People hold this air tool right behind a thin abrasive wheel, and need a shield round it. Distances run from the grip's end face, toward the wheel.
- Grip: a 40 mm end face with a 34 mm opening, and a 28 mm threaded neck standing out of it.
- Nut on the neck: 36 mm hexagon, 9.5 mm high, clamps this piece. Slackened by a pin spanner from the side, it lets the user turn the shield.
- Wheel: up to 76 mm, from 42.7 to 44.3 mm; at least 2 mm of room at the rim and 160° covered.
- Wheel flange: 19.5 mm across, to 49.3 mm. The 10 mm screw head reaches 54.3 mm; both come off forward.
- A 14 mm spanner holds the shaft from the side, between 24.5 and 36.5 mm.
- It must stop pieces of a wheel that bursts at 20,000 rpm.
- Sparks, dust, knocks; 20,000 a year.

Sparks and flying pieces rule out plastic. The shield is drawn from 1.8 mm DC01 steel, a soft grade for cold forming, then trimmed, pierced and chromed. Whether it holds a burst wheel is still to be tested.

It is half a bell. Half cover, 180°, leaves the other side open for the work, the wheel and both spanners. The inside radius is 40.7 mm, 2.7 mm outside a 76 mm wheel.

The wall slopes out from the grip to its full 42.5 mm radius at 34 mm, and generous rounds help the sheet to flow in the die. The front is closed as well. A half-round notch, 26 mm across, lets the flange, screw and key through.

The base is a full disc, 46 mm across, so the nut clamps it all round. Its 28.3 mm hole turns freely on the neck.

The model, in FreeCAD:

```python
"""Guard."""

import math

import FreeCAD as App
import Part
from FreeCAD import Vector

RING_NECK = 28
GUARD_R, GUARD_H, GUARD_T, CONE_H, CONE_R, BASE_R, GUARD_ROUNDS = 42.5, 56, 1.8, 34, 27, 23, (5, 8, 6)
GUARD_HOLE, GUARD_NOTCH = RING_NECK + 0.3, 26  # the notch lets the key reach the wheel screw


def guard_section(inset=0):
    """Half of the bell's open side, from the axis out; inset by the sheet for its inside."""
    slope = math.atan2(CONE_H, GUARD_R - CONE_R)
    side = [
        Vector(0, -(CONE_R - inset * math.tan(slope / 2)), inset),
        Vector(0, -(GUARD_R - inset), CONE_H + inset * math.tan((math.pi / 2 - slope) / 2)),
        Vector(0, -(GUARD_R - inset), GUARD_H - inset),
    ]
    bottom, top = Vector(0, 0, inset), Vector(0, 0, GUARD_H - inset)
    points = [bottom, *side, top]
    edges = []
    start = bottom
    for before, corner, after, rounding in zip(points, side, points[2:], GUARD_ROUNDS):
        radius = rounding - inset
        back = (before - corner).normalize()
        ahead = (after - corner).normalize()
        half_angle = back.getAngle(ahead) / 2
        length = radius / math.tan(half_angle)
        arc_start, arc_end = corner + back * length, corner + ahead * length
        arc_middle = corner + (back + ahead).normalize() * (radius / math.sin(half_angle) - radius)
        edges.append(Part.LineSegment(start, arc_start).toShape())
        edges.append(Part.Arc(arc_start, arc_middle, arc_end).toShape())
        start = arc_end
    edges.append(Part.LineSegment(start, top).toShape())
    edges.append(Part.LineSegment(top, bottom).toShape())
    return Part.Face(Part.Wire(edges))


def guard_bell(inset=0):
    return guard_section(inset).revolve(Vector(0, 0, 0), Vector(0, 0, 1), 180)


guard = (
    guard_bell()
    .cut(guard_bell(GUARD_T))
    .fuse(Part.makeCylinder(BASE_R, GUARD_T))
    .cut(Part.makeCylinder(GUARD_HOLE / 2, GUARD_T))
    .cut(Part.makeCylinder(GUARD_NOTCH / 2, 2 * GUARD_H))
    .removeSplitter()
)

result = guard
Part.show(result)
```
